An operator's control box swings up 90° for service, and the electrician needs both hands. Please design the prop that holds it there.

It turns on an M6 bolt on the box; take that as datum. A second M6 bolt is fixed to the frame. With the box shut the bolts are 44 apart, and with it fully up 182. The prop must follow the whole swing, catch by itself at the top and let go when lifted by hand. Shut, it points past the frame's bolt towards the wall, which is 238 from the datum along that line.

The raised box pushes along the prop with about 150 N, towards the frame's bolt. Dry indoor use, 3,000 a year.

The distance between the bolts changes by 138, so a slotted arm that slides over the frame's bolt can follow it without any further joint. It is 3 mm S235, laser-cut, tumbled so that no burr catches a hand or the bolt, and zinc-plated.

The pivot hole and the slot are both 6.3 wide. The slot runs from 36 to 182, so the bolt is still 8 short of its near end when the box is shut. At the far end a notch turns 6 upward. When the box is fully up the arm drops over the bolt by its own weight, and lifting it 6 frees it.

The arm is 18 wide, which leaves nearly 6 beside the slot, and grows to 24 at the end to keep the same above the notch. The bolt presses with 150 / (6 × 3) = 8 MPa. At 202 overall, it stays clear of the wall.

The part in FreeCAD (millimetres):

```python
"""Holding arm."""

from math import dist
import FreeCAD as App
import Part
from FreeCAD import Vector

PLATE = 3
PIVOT = (-194, 377)
ARM_PIN = (-133, 251)
ARM_PIVOT = (-163, 283)
ARM_REACH = dist((PIVOT[0] + ARM_PIVOT[1] - PIVOT[1], PIVOT[1] - ARM_PIVOT[0] + PIVOT[0]), ARM_PIN)


def make_slot(length, diameter):
    """Slot along X, centred on the origin, length over the round ends."""
    r = diameter / 2
    x = length / 2 - r
    wire = Part.Wire([
        Part.makeLine(Vector(-x, -r, 0), Vector(x, -r, 0)),
        Part.Arc(Vector(x, -r, 0), Vector(x + r, 0, 0), Vector(x, r, 0)).toShape(),
        Part.makeLine(Vector(x, r, 0), Vector(-x, r, 0)),
        Part.Arc(Vector(-x, r, 0), Vector(-x - r, 0, 0), Vector(-x, -r, 0)).toShape(),
    ])
    return Part.Face(wire).extrude(Vector(0, 0, PLATE))


def upright_edges(shape):
    return [e for e in shape.Edges if e.BoundBox.ZLength > PLATE / 2]


outline = Part.makePolygon([
    Vector(-9, -9, 0),
    Vector(ARM_REACH + 11, -9, 0),
    Vector(ARM_REACH + 11, 15, 0),
    Vector(ARM_REACH - 12, 15, 0),
    Vector(ARM_REACH - 24, 9, 0),
    Vector(-9, 9, 0),
    Vector(-9, -9, 0),
])
arm = Part.Face(outline).extrude(Vector(0, 0, PLATE))
arm = arm.makeFillet(5, [e for e in upright_edges(arm) if e.CenterOfMass.x > 0])
arm = arm.makeFillet(8, [e for e in upright_edges(arm) if e.CenterOfMass.x < 0])

pivot_hole = Part.makeCylinder(3.15, PLATE)
slot = make_slot(ARM_REACH - 36 - 0.3 + 6.3, 6.3).translated(Vector((ARM_REACH + 36) / 2, 0, 0))
# the notch drops over the bolt and props the box
notch = (
    make_slot(6 + 6.3, 6.3)
    .rotated(Vector(0, 0, 0), Vector(0, 0, 1), 90)
    .translated(Vector(ARM_REACH - 0.15, 3, 0))
)

result = arm.cut(pivot_hole).cut(slot).cut(notch).removeSplitter()
Part.show(result)
```
